Design the piece that joins a rake's swivel disc to the tine bar below it. It must leave room for the swivel's centre bolt.

- Datum: the swivel axis at the disc's underside; the disc is 210 mm across.
- The centre bolt's end reaches 39 mm below the datum. Its washer is 37 mm across, and its nut is held with a spanner from the front.
- The bar's top is flat from 18 to 68 mm behind the axis; ahead of that it curves down. Bolt heads 24 mm across stand on it, 45 mm behind the axis, at 25.75, 77.25 and 128.75 mm to each side.
- An 11.1 mm locking pin passes down at 80 mm radius, 115 degrees to the left from straight ahead, and is clipped underneath.
- Drag of 1,500 N acts 335 mm below the datum. Keep the bar close to the disc, as height adds rocking.
- Outdoor use; 3,000 a year.

An inverted U does this in one piece: a flat top to weld under the disc and two legs to weld on the bar. I cut it by laser from 7.94 mm S235 plate and bend both legs down on the brake, with a 10 mm inside radius.

The U is 48 mm high, which leaves more than 9 mm between the centre bolt's end and the bar. At 211 mm wide, the legs stand between the bolt heads, with at least 8 mm to spare. A 28 mm radius notch in the front edge clears the washer and the nut.

The drag bends the legs in their own plane, where they are stiff. At the bar it gives 430 N·m on two sections 50 mm deep, about 65 MPa, so mild steel serves. The 12.5 mm pin hole lies close to a bend and is drilled after bending, so it stays round.

CAD program (FreeCAD, mm):

```python
"""Saddle."""

from math import cos, radians, sin

import FreeCAD as App
import Part
from FreeCAD import Vector

HEAVY_PLATE = 7.94
INDEX_R = 80
INDEX_AT = 115
SADDLE_W, SADDLE_L, SADDLE_H, SADDLE_BEND, SADDLE_NOTCH = 211, 135, 48, 10, 28  # notch round the centre nut
PIN_HOLE = 12.5


def polar(length, angle):
    return length * cos(radians(angle)), length * sin(radians(angle))


def bent_block(width, height, radius):
    """Block standing on the saddle's lower edge, its two long top edges rounded."""
    block = Part.makeBox(SADDLE_L, width, height, Vector(-SADDLE_L, -width / 2, -SADDLE_H))
    bends = [
        e for e in block.Edges
        if e.CenterOfMass.z > -SADDLE_H + 0.75 * height and abs(e.CenterOfMass.y) > width / 4
    ]
    return block.makeFillet(radius, bends)


inside = bent_block(SADDLE_W - 2 * HEAVY_PLATE, SADDLE_H - HEAVY_PLATE, SADDLE_BEND)

saddle = bent_block(SADDLE_W, SADDLE_H, SADDLE_BEND + HEAVY_PLATE).cut(inside)

notch = Part.makeCylinder(SADDLE_NOTCH, SADDLE_H + 2, Vector(0, 0, -SADDLE_H - 1))
saddle = saddle.cut(notch)

x, y = polar(INDEX_R, INDEX_AT)
pin_hole = Part.makeCylinder(PIN_HOLE / 2, SADDLE_H + 2, Vector(x, y, -SADDLE_H - 1))
saddle = saddle.cut(pin_hole)

result = saddle
Part.show(result)
```
